A glass code disc has to turn with a servo motor's shaft, and this part joins the two. Datum: the shaft's rear end face, lengths rearward, in millimetres.

- Shaft: 15 across, with a ground bore 6 wide and 5.4 deep on its axis. An M3 thread starts 6 deep in the same bore.
- A 2 mm dowel stands 1.3 out of the end face, 5 off the axis. It sets the angle.
- Disc: 26 outside, 10 bore, 1 thick, its front face at 2.9. It is centred within 0.005 while the shaft turns, and only then fixed, so it needs a little play.
- A circuit board begins at 6.2; a screw head must fit ahead of it.
- 6,000 rpm, about 95 °C.
- The hub comes off and goes back when bearings are changed.
- 50,000 a year.

What matters is that the disc's seat runs true to the shaft. The hub is turned from 6061-T6 bar in one chucking, so spigot and seat share an axis.

The spigot is 5.99 mm wide and 5 long, 0.01 smaller than the ground bore and short of its step. An M3 screw through a 3.4 hole draws the hub against the shaft's end face. A 2.05 hole, 1.6 deep, drops over the dowel, so the hub returns within 0.7° of its old angle after service: 0.05 of play at the dowel and 0.01 at the spigot, 5 off the axis. The encoder's zero is then set again.

The spigot's play can also leave the disc 0.01 off its old centre, twice the 0.005 allowed. So after service the hub is nudged until the disc runs true again, with the screw only lightly tight, and the screw is then tightened.

The disc lies on an 18 mm flange, which gives its glue a broad ring. The boss inside its bore is 9.94 wide and leaves 0.03 all round, enough to nudge the disc true. The boss ends level with the disc at 3.9, which leaves 2.3 ahead of the board for a low button head of 1.65.

The part in OpenSCAD (millimetres):

```openscad
// Encoder hub. z runs rearward from the motor's mounting face; the shaft's rear end face lies at SHAFT_END.

$fn = 96;

SHAFT_END = 91.1;
HUB_PIN_R = 5;
HUB_PIN_D = 2;
HUB_PIN_OUT = 1.3;
HUB_D = 14;
HUB_FLANGE_D = 18;
HUB_SPIGOT_D = 5.99;
HUB_SPIGOT_L = 5;
DISC_BORE = 10;
DISC_T = 1;
DISC_Z = 94;
HUB_END = DISC_Z + DISC_T;

HUB_TIP = SHAFT_END - HUB_SPIGOT_L;
HUB_PROFILE = [
    [HUB_SPIGOT_D / 2 - 0.3, HUB_TIP],
    [HUB_SPIGOT_D / 2, HUB_TIP + 0.3],
    [HUB_SPIGOT_D / 2, SHAFT_END],
    [HUB_D / 2, SHAFT_END],
    [HUB_D / 2, DISC_Z - 1.1],
    [HUB_FLANGE_D / 2, DISC_Z - 1.1],
    [HUB_FLANGE_D / 2, DISC_Z],
    [DISC_BORE / 2 - 0.03, DISC_Z],
    [DISC_BORE / 2 - 0.03, HUB_END - 0.3],
    [DISC_BORE / 2 - 0.33, HUB_END]
];

eps = 0.01;

module hub() {
    difference() {
        rotate_extrude()
            polygon(concat(HUB_PROFILE, [[3.4 / 2, HUB_END], [3.4 / 2, HUB_TIP]]));
        translate([-HUB_PIN_R, 0, SHAFT_END - eps])
            cylinder(r = HUB_PIN_D / 2 + 0.025, h = HUB_PIN_OUT + 0.3 + eps);
    }
}

hub();
```
